- Floor of the space from which six nozzles blow disinfectant mist; what condenses must run back down the supply duct.
- Datum: duct axis; z = 0 at the top of the duct's flange.
- Duct flange below: 56 mm across, 36 mm bore.
- A domed ABS cap encloses it: 224 mm inside diameter at its rim, z = 22.
- A ring under the cap's rim begins 109 mm from the axis, top at z = 22.
- A camera housing rises to z = 20 at the front, from 94 mm outward; inward of that its top slopes down, through z = 14 at 64 mm to z = 2 at 42 mm, where it ends.
- Nozzle stems end at about z = 44.
- 2 mbar of air; dilute peroxide.
- Lifts off with the cap for cleaning.
- 120 a year.

Condensate decides the profile: every part of the floor between rim and duct has to fall inward. The camera housing prevents a plain cone, since it fills the space up to z = 20 near the edge.

So the floor falls gently from radius 104 to 62 mm, by 3.2 mm or about 4°, which passes just over the camera housing. From there it drops at about 31° to the duct. The bends are rounded, so no liquid is held in a corner.

A flat rim, 222.8 mm across, fits inside the cap and is welded to it with solvent, which ABS on ABS allows. A flat ring round the 36 mm hole is bonded to the duct's flange; a thin film can stay on it, and on the rim, which is level too.

The open dish forms easily from sheet and is 2 mm thick.

The part in OpenSCAD (millimetres):

```openscad
/* Mist pan. Floor of the mist plenum, solvent welded into the cap; it falls to the duct.

Built at its height over the ground: the top of the duct's flange, z = 0 in the brief, is at z = 1436 here. */

$fn = 360;

BOND = 0.2;  // glue line
RING_Z = 1436;
CAP_Z = 1458;
DUCT_D = 40;
DUCT_WALL = 2;
PAN_T = 2;
PAN_PROFILE = [[30, RING_Z], [62, 1455], [104, CAP_Z + BOND], [111.4, CAP_Z + BOND]];  // underside of the mist plenum's floor
DUCT_BORE = DUCT_D - 2 * DUCT_WALL;
BEND_R = 8;
BEND_STEPS = 12;

function unit(v) = v / norm(v);
function left(heading) = [-sin(heading), cos(heading)];

// arc that rounds the corner b of the path a-b-c, moved to the path's left by t
function bend(a, b, c, r, t) =
    let (
        u = unit(b - a),
        v = unit(c - b),
        heading = atan2(u[1], u[0]),
        turn = atan2(cross(u, v), u * v),
        side = sign(turn),
        centre = b - u * r * tan(abs(turn) / 2) + side * r * left(heading)
    )
    [for (i = [0 : BEND_STEPS])
        centre + (t - side * r) * left(heading + turn * i / BEND_STEPS)];

// both ends of the path are level, so there the offset t is straight up
function pan_underside(start, t = 0) =
    let (
        path = concat([[start, RING_Z]], PAN_PROFILE),
        last = len(path) - 1
    )
    concat(
        [path[0] + [0, t]],
        [for (i = [1 : last - 1])
            each bend(path[i - 1], path[i], path[i + 1], BEND_R, t)],
        [path[last] + [0, t]]
    );

function reversed(points) = [for (i = [len(points) - 1 : -1 : 0]) points[i]];

rotate_extrude()
    polygon(concat(
        pan_underside(DUCT_BORE / 2),
        reversed(pan_underside(DUCT_BORE / 2, PAN_T))
    ));
```
